Between the rear bumper and each outrigger of a pallet stacker there is a gap with a step in height. This piece closes it and adds ballast behind the load wheels. Take x from the truck's middle, y forward from the steering axis and z from the floor.

1. The base plate's top is at z 70.
2. The bumper ends at y −32 and is 220 high there. Its top outer edge is rounded to 6 mm.
3. The outrigger starts at y 92 and is 183 high.
4. Both have their outer face at x 436. The body's covers reach x 330, and from y 72 forward its side plates reach x 336.
5. At least 11 kg a side is wanted here.
6. It takes knocks from pallets and must leave no ledge that catches them.
7. The truck needs one on each side, 240 a year in all.

Folded sheet would close the gap, but it would weigh only a kilogram or two. The ballast asks for solid steel, so I flame-cut the side profile from 100 mm plate in S235 and weld it in. The plate's thickness becomes the piece's width, from x 336 to 436: flush with bumper and outrigger outside, and inside against the side plate and 6 mm clear of the covers.

The profile has four corners. Its top falls in one straight line from 220 to 183 over 124 mm, about 17°, so there is no step along it. A sharp outer top edge would stand 2.5 mm proud of the bumper's rounded edge where the two meet, a small ledge that can catch a pallet. So before welding I have that edge ground to a 6 mm radius at the bumper, running out to 0.5 mm at the outrigger, no more than a deburred edge. The inner top edge is ground alike. The shallow dip that this leaves beside the covers catches nothing, as a pallet there lies on the flat top between the rounds. With a mean height of 131.5 mm it weighs 124 × 131.5 × 100 mm³ × 7.85 g/cm³ = 12.8 kg; the two rounds take off only 5 g. Being symmetrical across its thickness, one piece serves both sides.

CAD program (CadQuery, mm):

```python
"""Bumper ramp, drawn from its end at the bumper to its end at the outrigger.

The program's x is the truck's y, its y the truck's z, and its z the width, from 0 at the truck's x 336.
FLOOR is the base plate's top, 70 above the ground.
"""

import cadquery as cq

BASE_Z = 50
BASE_T = 20
FLOOR = BASE_Z + BASE_T
SIDE_X = 316
SIDE_T = 20
SIDE_OUT = SIDE_X + SIDE_T
LEG_RAIL_W = 107
LEG_IN = SIDE_OUT
LEG_OUT = 436
LEG_TOP_T = 6
LEG_REAR = 92
LEG_TOP_Z = FLOOR + LEG_RAIL_W
LEG_TOP = LEG_TOP_Z + LEG_TOP_T
BUMPER_TOP = 220
BUMPER_EDGE_R = 6
RAMP_EDGE_R = 0.5  # at the outrigger, whose own edge is sharp
RAMP_Y = -32


def make_bumper_ramp():
    width = LEG_OUT - LEG_IN

    def end(x, top, r):
        return (
            cq.Workplane("YZ", origin=(x, 0, 0))
            .moveTo(FLOOR, 0)
            .lineTo(top - r, 0)
            .tangentArcPoint((r, r), relative=True)
            .lineTo(top, width - r)
            .tangentArcPoint((-r, r), relative=True)
            .lineTo(FLOOR, width)
            .close()
            .val()
        )

    # both top edges are rounded, so that one piece serves both sides
    slab = cq.Solid.makeLoft(
        [end(RAMP_Y, BUMPER_TOP, BUMPER_EDGE_R), end(LEG_REAR, LEG_TOP, RAMP_EDGE_R)], True
    )
    return cq.Workplane(obj=slab)


result = make_bumper_ramp()
```
